Two steel frame plates in a prosthetic hand need a tie near the knuckles, and the hand's opening spring needs an anchor there. One part does both.

- The plates' inner faces are 33 mm apart. Each plate is 1.5 mm thick and has a hole for an M3 × 6 screw on the part's axis.
- The spring's straight leg is of 1.6 mm wire. It crosses the part 5.1 mm from one plate's inner face, presses on it with up to 19 N, and must not wander sideways.
- The coil's axis lies 19.5 mm away, parallel to the part.
- Sweat and rain reach it. Weight counts.
- 300 a year.

The load is small, so weight decides: a 6 mm bar of 6061, cut to 33 mm and anodised against sweat. Its length sets the plates' distance. It is tapped M3 at both ends, 5.5 mm deep; a 6 mm screw through a 1.5 mm plate uses 4.5 mm of that.

A groove 2 mm wide and 4.8 mm across holds the 1.6 mm wire in place. The groove lies over the end of one thread, where 0.9 mm of wall is left. There 19 N bends the bar with about 82 N mm, which is some 9 MPa on that thin ring, so the overlap does no harm.

The lathe does the grooving and tapping on sawn bright bar, whose outside needs no turning.

CAD program (build123d, mm):

```python
"""Spring bar."""

import math
from build123d import *

FRAME_Y = 16.5  # the inner faces of the two frame plates lie this far each side of the origin, which is the middle of the bar
EDGE = 0.3
SPRING_YS = (-11.4, 8.2)
SPRING_BAR_D = 6
SPRING_GROOVE_D = 4.8
GROOVE_W = 2
TAP_DRILL = {3: 2.5, 4: 3.3}
DRILL_POINT = math.tan(math.radians(31))
BAR_THREAD = 5.5
UNDER_THREAD = 1.5


def tapped(plane, d, thread, drilled=None):
    """A blind tapped hole below the plane: the thread, the drilled hole under it, and the drill's point."""
    core, drilled = TAP_DRILL[d] / 2, drilled or thread + UNDER_THREAD
    corners = [(0, 0), (d / 2, 0), (d / 2, -thread), (core, -thread), (core, -drilled), (0, -drilled - core * DRILL_POINT)]
    return plane * Solid.revolve(Face(Wire.make_polygon([(r, 0, z) for r, z in corners])), 360, Axis.Z)


def turned(steps, bore=0, edge=EDGE):
    """The half section of a turned piece: steps of (diameter, from, to) along z, the two ends chamfered."""
    corners = [p for d, z0, z1 in steps for p in ((d / 2, z0), (d / 2, z1))]
    (r0, z0), (r1, z1) = corners[0], corners[-1]
    corners = [(bore / 2, z0), (r0 - edge, z0), (r0, z0 + edge), *corners[1:-1], (r1, z1 - edge), (r1 - edge, z1), (bore / 2, z1)]
    return Face(Wire.make_polygon([(r, 0, z) for r, z in corners]))


SPRING_BAR_STEPS = [(SPRING_BAR_D, -FRAME_Y, SPRING_YS[0] - GROOVE_W / 2), (SPRING_GROOVE_D, SPRING_YS[0] - GROOVE_W / 2, SPRING_YS[0] + GROOVE_W / 2),
                    (SPRING_BAR_D, SPRING_YS[0] + GROOVE_W / 2, FRAME_Y)]

with BuildPart() as bar:
    revolve(turned(SPRING_BAR_STEPS), Axis.Z)
    add([tapped(Plane((0, 0, way * FRAME_Y), z_dir=(0, 0, way)), 3, BAR_THREAD) for way in (-1, 1)], mode=Mode.SUBTRACT)

result = bar.part
```
